Two identical ties hold apart the upright side plates of an underwater crawler, whose facing surfaces stand 266.6 mm apart; 80 are needed a year. Measured from its own axis and mid-length, the rear tie also carries two lugs, 12.7 mm thick and 36 mm high, on its front side at 88 mm to left and right. Each lug holds a cylinder pin 105 mm ahead of the axis and 10 mm below it, which pushes back with up to 6.3 kN, at most 23° downward. The front tie lies against the underside of the deck, where a hose fitting leaves 60 mm of height. The plates and lugs are stainless 304, and the crawler is craned out of muddy fresh water after each job.

The lugs' pins stand ahead of the tie, so it is twisted as well as bent. A closed section suits that: 50.8 mm square tube with a 4.8 mm wall, in 304 like its neighbours so that it welds to them.

At the steepest push each lug twists its end with about 314 N m, which gives 314,000 / (2 × 46² × 4.8) = 15 MPa of shear. Bending is at most 6.3 kN × 45 mm = 285 N m. As the push slopes, it bends the tube both ways and loads the corners most: 285,000 × (cos 23° + sin 23°) / 11,500 = 32 MPa. The push's own shear, with 7,190 mm³ as the half section's first moment and 292,600 mm⁴ as the tube's second, is at most 6,300 × 7,190 / (292,600 × 2 × 4.8) = 16 MPa. Even if all three met in one spot, that would be √(32² + 3 × 31²) = 63 MPa against a yield of 215.

The flat front gives the lugs a full-height weld, and the flat top lies against the deck within the 60 mm. The tube is sawn square to 266.6 mm. One 6 mm hole at mid-length, facing down, lets water out.

The model, in FreeCAD:

```python
"""Cross tube, drawn along z from its mid-length; +x is ahead and -y is down."""

import FreeCAD as App
import Part
from FreeCAD import Vector

T13 = 12.7
INCH = 25.4
INNER_X = 146
SIDE_T = T13  # heavy plates give it grip under water
BAY_X = INNER_X - SIDE_T  # half the room between the inner plates
TIE, TIE_WALL = 2 * INCH, 4.8


def oblong(w, h, r):
    bar = Part.makeBox(w, h, 2 * BAY_X, Vector(-w / 2, -h / 2, -BAY_X))
    return bar.makeFillet(r, [e for e in bar.Edges if e.BoundBox.ZLength > BAY_X])


def box_section(w, h, wall, r):
    return oblong(w, h, r).cut(oblong(w - 2 * wall, h - 2 * wall, r - wall))


def make_cross_tube():
    tube = box_section(TIE, TIE, TIE_WALL, 7)
    drain = Part.makeCylinder(6 / 2, TIE_WALL + 1, Vector(0, -TIE / 2, 0), Vector(0, 1, 0))
    return tube.cut(drain)


result = make_cross_tube()
Part.show(result)
```
